Needed 3,000 times a year, this is the body of a fanless servo motor: it holds the stator, passes its heat and 64 Nm on, and joins the two end castings, 187.5 mm apart. From the front joint face, the steel stator (140 mm across, 110 long) starts at 27.5; the castings enter 8 mm at each end, with registers of 137.92 in front and 140.32 behind that carry O-rings, M6 screws at (40, 67.5) and its quarter turns in front and at (±67.5, ±40) behind, reaching up to 16.5 mm in, and a 4 mm dowel at (-40, 67.5) in front and (40, -67.5) behind. M10 cap screws with 16 mm heads slide along the corners on a 165 mm circle, two M6 lifting eyes go in the top, the outside stays within 160 mm square, and it sees -20 to 115 °C.

The cross-section is the same from end to end, bolt recesses included, so I extrude it in 6063-T6, saw it and bore it. A casting's draft would eat the thin wall at the recesses, which is only 3.2 mm at the stator seat.

The seat is bored 139.84, so the stator is shrunk in with 0.16 mm. Aluminium outgrows steel by 0.0016 mm/K here, which keeps the fit tight to about 120 °C. The 138 mm front bore leaves a 0.9 mm shoulder that stops the stator, and the 140.4 mm rear bore lets it pass.

Recess roots have an 8 mm radius, and a screw head clears the recess walls by 1 mm. The M6 threads lie beside the recesses, where the section is thickest, and are 20 mm deep. The lifting threads stop at 12 mm, because the drill already leaves only about 1.4 mm to the rear bore. Both mouths have 20 degree lead-ins for the O-rings.

The part in CadQuery (millimetres):

```python
"""Stator housing."""

from math import cos, hypot, radians, sin, tan
import cadquery as cq

frame = 150
half = frame / 2
flange_t = 15.5
screw_far, screw_near = 67.5, 40
flat_w, flat_chamfer, recess_corner, recess_r = 90, 3, 50, 8
edge_r = 1
housing_l = 187.5
lift_from_end, lift_spot_d, lift_spot_depth = 30, 22, 0.5  # for two eye bolts M6: 11 of shank at most, or DIN 580 on a 2 mm washer
front_register = 138
rear_register = 140.4
mouth_w, mouth_l = 0.8, 2.2  # 20 degree lead-ins for the O-rings
dowel_d = 4
dowel_fit = 0.02
dowel_depth = 6.5
relief_w = 1.5
stator_od = 140
stack_l = 110
stack_at = 43
stator_shrink = 0.16  # aluminium on steel: tight up to 120 C, and 185 MPa in the roots of the recesses at -20 C


def polar(r, angle):
    return r * cos(radians(angle)), r * sin(radians(angle))


def turned(point, angle):
    """A point (x, y) turned about the origin."""
    c, s = polar(1, angle)
    return point[0] * c - point[1] * s, point[0] * s + point[1] * c


def lean(depth, angle):
    return depth * tan(radians(angle))


front_screws = [turned((screw_near, screw_far), 90 * k) for k in range(4)]
rear_screws = [(x, y) for x in (screw_far, -screw_far) for y in (screw_near, -screw_near)]
front_dowel, rear_dowel = (-screw_near, screw_far), (screw_near, -screw_far)
lift_holes = [(screw_near, lift_from_end), (-screw_near, housing_l - lift_from_end)]
housing_tap = (5, 24, 20)
lift_tap = (5, 13.5, 12)


def revolved(points):
    """A half section through (radius, z), revolved about Z."""
    return cq.Workplane("XZ").polyline(points).close().revolve(360, (0, 0, 0), (0, 1, 0))


def drilled(d, depth, thread=0, thread_depth=0):
    """The room of a blind hole from z = 0 downward, with the drill's point and, if tapped, its thread."""
    mouth = [(thread / 2, 0), (thread / 2, -thread_depth), (d / 2, -thread_depth)] if thread else [(d / 2, 0)]
    return revolved([(0, 0), *mouth, (d / 2, -depth), (0, -depth - lean(d / 2, 20))])


def tapped(thread, tap):
    return drilled(tap[0], tap[1], thread, tap[2])


def from_front(points, z):
    return [cq.Location(cq.Vector(x, y, z), cq.Vector(1, 0, 0), 180) for x, y in points]


def from_rear(points, z):
    return [cq.Location(cq.Vector(x, y, z)) for x, y in points]


def from_top(points, y):
    return [cq.Location(cq.Vector(x, y, z), cq.Vector(1, 0, 0), -90) for x, z in points]


def cut_at(body, tool, places):
    """The body with the tool cut out at each place."""
    for place in places:
        body = body.cut(cq.Workplane(obj=tool.val().moved(place)))
    return body


def housing_points():
    """The outside: four flats, with a recess in each corner for the mounting bolts."""
    a, b = flat_w / 2, flat_w / 2 + flat_chamfer
    corner = [(half, a), (half - flat_chamfer, b), (recess_corner, recess_corner), (b, half - flat_chamfer), (a, half)]
    return [turned(p, 90 * k) for k in range(4) for p in corner]


def housing_bore():
    """From the rear mouth to the front one, as (radius, z): register, shrink seat with its shoulder, register."""
    seat, shoulder = (stator_od - stator_shrink) / 2, stack_at - flange_t
    return [(rear_register / 2 + mouth_w, housing_l), (rear_register / 2, housing_l - mouth_l), (rear_register / 2, shoulder + stack_l + 3), (seat, shoulder + stack_l + 2),
            (seat, shoulder), (front_register / 2, shoulder), (front_register / 2, mouth_l), (front_register / 2 + mouth_w, 0)]


def from_axis(edge):
    return hypot(edge.Center().x, edge.Center().y)


housing = (
    cq.Workplane("XY")
    .polyline(housing_points()).close()
    .extrude(housing_l)
    .edges("|Z").filter(lambda e: from_axis(e) > half).fillet(edge_r)
    .edges("|Z").filter(lambda e: from_axis(e) < half).fillet(recess_r)
)
housing = housing.cut(revolved([(0, housing_l), *housing_bore(), (0, 0)]))
housing = housing.cut(
    cq.Workplane("XY", origin=(0, 0, stack_at - flange_t)).circle((stator_od + 0.5) / 2).extrude(relief_w)
)
housing = cut_at(housing, tapped(6, housing_tap), from_front(front_screws, 0) + from_rear(rear_screws, housing_l))
housing = cut_at(
    housing,
    drilled(dowel_d - dowel_fit, dowel_depth + 1),
    from_front([front_dowel], 0) + from_rear([rear_dowel], housing_l),
)
housing = housing.cut(
    cq.Workplane("XZ", origin=(0, half, 0)).pushPoints(lift_holes).circle(lift_spot_d / 2).extrude(lift_spot_depth)
)
housing = cut_at(housing, tapped(6, lift_tap), from_top(lift_holes, half - lift_spot_depth))

result = housing
```
